Please design the driven wheel on the countershaft of a robot's forearm drive.

It meshes with a pinion of 24 teeth, module 2, 20°, profile shift +0.3 and 28 mm wide, at a centre distance of 88 mm. The shaft's seat is 48.04 mm across and 25 long, with a shoulder at one end and a thrust washer at the other, which the wheel must not touch. A key 8 mm wide stands 3 mm out of the seat.

The torque is 270 Nm in steady work and 540 at the peak, both ways, in an oil bath. Play shows at the tool, so keep it small; we can't grind teeth. Stay within 85 mm of the shaft's axis. 200 a year.

The centre distance fixes the teeth: 2 × 88 / 2 − 24 = 64. As 88 mm is the unshifted distance, the wheel takes −0.3 against the pinion's +0.3. Its tip circle is 130.8 mm.

At the peak the teeth carry 540 / 0.064 = 8.4 kN. On 24 mm of width the flank pressure is 190 × 2.49 × √(8,440 / (24 × 48) × 1.375) = 1,500 MPa, and 1,060 in steady work. Only hard flanks bear that, so it is 16MnCr5, hobbed and case-hardened. The quench moves the teeth and no grinding follows, so they are cut 0.04 mm thin.

A width of 24 mm leaves 1 mm of the seat free before the washer. The bore is ground to 48 mm after hardening and pressed on with 0.04 mm of interference; the key backs the fit up at the peak. The body stays a plain disc.

The part in CadQuery (millimetres):

```python
"""Counter wheel."""

import math
import cadquery as cq

LEAD = 0.8
MODULE, TEETH, SHIFT, WIDTH = 2, 64, -0.3, 24
PLAY = 0.02  # how much the teeth are thinned, in modules
COUNTER_D = 48
COUNTER_KEYWAY = (8, 27.3)
TIP = MODULE * (TEETH + 2 + 2 * SHIFT)


def polar(radius, angle):
    return (radius * math.cos(math.radians(angle)), radius * math.sin(math.radians(angle)))


def cut_teeth(body):
    """Involute teeth of 20 degrees, the first on the x axis."""
    pressure, pitch = math.radians(20), MODULE * TEETH / 2
    base, root, crown = pitch * math.cos(pressure), pitch + MODULE * (SHIFT - 1.25), TIP / 2 + 0.1
    involute = lambda angle: math.tan(angle) - angle
    tooth = (math.pi / 2 + 2 * SHIFT * math.tan(pressure) - PLAY) / TEETH + involute(pressure)
    flank = lambda r, side: polar(r, side * math.degrees(math.pi / TEETH - tooth + involute(math.acos(min(base / r, 1)))))
    corner, reach = MODULE * (math.pi / 4 - 1.25 * math.tan(pressure) + PLAY / 2), (pitch - root) / math.tan(pressure)
    hobbed = lambda t, side: polar(math.hypot(root, t), side * math.degrees(math.atan2(t, root) + (corner * (0.7 + 0.3 * t / reach) - t) / pitch))  # the fillet that the hob's corner leaves
    foot = math.hypot(root, reach)

    def side_points(side):
        return [hobbed(reach * share, side) for share in (0, 0.25, 0.5, 0.75, 1)] + [
            flank(foot + (crown - foot) * share, side) for share in (0.15, 0.4, 0.7, 1)
        ]

    left, right = side_points(1), side_points(-1)[::-1]
    space = (
        cq.Workplane("XY")
        .moveTo(*left[0])
        .spline(left[1:], includeCurrent=True)
        .lineTo(crown + MODULE, 0)
        .lineTo(*right[0])
        .spline(right[1:], includeCurrent=True)
        .close()
        .extrude(WIDTH)
        .val()
    )
    gaps = (
        cq.Workplane("XY")
        .polarArray(0, 180 / TEETH, 360, TEETH)
        .eachpoint(lambda loc: space.moved(loc))
    )
    return body.cut(gaps)


def keyway(width, reach, length):
    return cq.Workplane("XY").box(reach, width, length, centered=(False, True, False))


wheel = (
    cq.Workplane("XY")
    .circle(TIP / 2)
    .circle(COUNTER_D / 2)
    .extrude(WIDTH)
    .faces("|Z")
    .edges()
    .chamfer(LEAD)
    .cut(keyway(*COUNTER_KEYWAY, WIDTH))
)

result = cut_teeth(wheel)
```
